A magnetic coupling drives a propeller; we need the fixed wall between its dry and wet halves. Depths run inward from the housing's end face.

- Housing: 45 mm outside, 41 bore, sealed by two O-rings 37.5 × 2.
- Dry rotor: magnet bore 26, from 11 to 21 deep; its floor lies at 27.5.
- Wet rotor: 20 across, its front at 21.8, and up to 1.3 deeper once its bearing is worn.
- The shaft's bearing housing clamps the part from outside. It has a 45 flange and a 21.9 pilot, 9 long, that centres in this part.

Water at 0.5 MPa fills the wet side. The rotors turn at 3,800 rpm, and the wall must not brake them. It has to be drawn out for motor service. 120 a year, in sea water.

A metal wall would carry eddy currents and brake the rotors, so the cup is acetal, turned in one piece. It also takes up little water.

Its tube is 25 mm outside and 22 inside: 0.5 mm clear of the dry magnet and 1 mm of the wet rotor. The 1.5 mm wall sees 0.5 × 11 ÷ 1.5 = 3.7 MPa. The end is 2.2 mm thick and, even if only simply supported, sees about 1.24 × 0.5 × (11 ÷ 2.2)² = 15.5 MPa. Its wet face lies 24.3 deep, 2.5 ahead of a new rotor and 1.2 ahead of a worn one.

A 40.9 mm spigot, 10 long, has two grooves with floors 1.6 below the housing's bore, which squeezes the cord by 20 %. A 2 mm flange is clamped at the housing's end. The 22 bore also takes the pilot. Two blind M3 holes at 15 mm radius serve to draw the cup, without opening a path for water.

The part in OpenSCAD (millimetres):

```openscad
// Barrier cup. The wall between the dry motor and the wet shaft; the two magnets turn on either side of it.
// z runs outward along the axis, and the housing's end face is at z = 106: a depth is 106 - z.

$fn = 96;

PITCH = 0.5;  // M3
DRILL_POINT = 118;
GROOVE = [2.5, 1.6];  // 2 mm O-ring cord: groove width, depth from the bore
EDGE = 0.4;
POD_D = 45;
POD_L = 106;
POD_BORE = 41;
POD_SPIGOT_D = 40.9;
POD_SPIGOT_L = 10;
POD_GROOVES = [2.75, 7.25];
BARRIER_AT = 79.5;  // its wet face is 2.5 from the new wet rotor
BARRIER_D = 25;
BARRIER_BORE = 22;
BARRIER_END_T = 2.2;
FLANGE_T = 2;
BARRIER_PULLER_R = 15;  // two blind M3 holes to draw it by
BARRIER_PULLER_THREAD = 7;
BELL_AT = POD_L + FLANGE_T;
SIDES = [-1, 1];  // either side of the axis

spigot = POD_SPIGOT_D / 2;
front = POD_L - POD_SPIGOT_L;
floor_at = BARRIER_AT + BARRIER_END_T;

// The half section of an O-ring groove, out to the bore that it seals against.
module seal_groove(bore, middle) {
    width = GROOVE[0];
    depth = GROOVE[1];
    translate([bore / 2 - depth, middle - width / 2])
        square([depth, width]);
}

// A tapped hole down -z, with its pilot and the drill's point.
module tapped_hole(thread, depth) {
    drill = thread - PITCH;
    drilled = depth + 2 * PITCH;
    point = drill / 2 / tan(DRILL_POINT / 2);
    rotate_extrude()
        polygon([
            [0, 1], [thread / 2, 1], [thread / 2, -depth],
            [drill / 2, -depth], [drill / 2, -drilled], [0, -drilled - point]
        ]);
}

module cup_section() {
    difference() {
        polygon([
            [0, BARRIER_AT],
            [BARRIER_D / 2 - EDGE, BARRIER_AT],
            [BARRIER_D / 2, BARRIER_AT + EDGE],
            [BARRIER_D / 2, front],
            [spigot - EDGE, front],
            [spigot, front + EDGE],
            [spigot, POD_L],
            [POD_D / 2, POD_L],
            [POD_D / 2, BELL_AT],
            [BARRIER_BORE / 2 + EDGE, BELL_AT],
            [BARRIER_BORE / 2, BELL_AT - EDGE],
            [BARRIER_BORE / 2, floor_at],
            [0, floor_at]
        ]);
        for (z = POD_GROOVES)
            seal_groove(POD_BORE, POD_L - z);
    }
}

difference() {
    rotate_extrude() cup_section();
    for (k = SIDES)
        translate([0, k * BARRIER_PULLER_R, BELL_AT])
            tapped_hole(3, BARRIER_PULLER_THREAD);
}
```
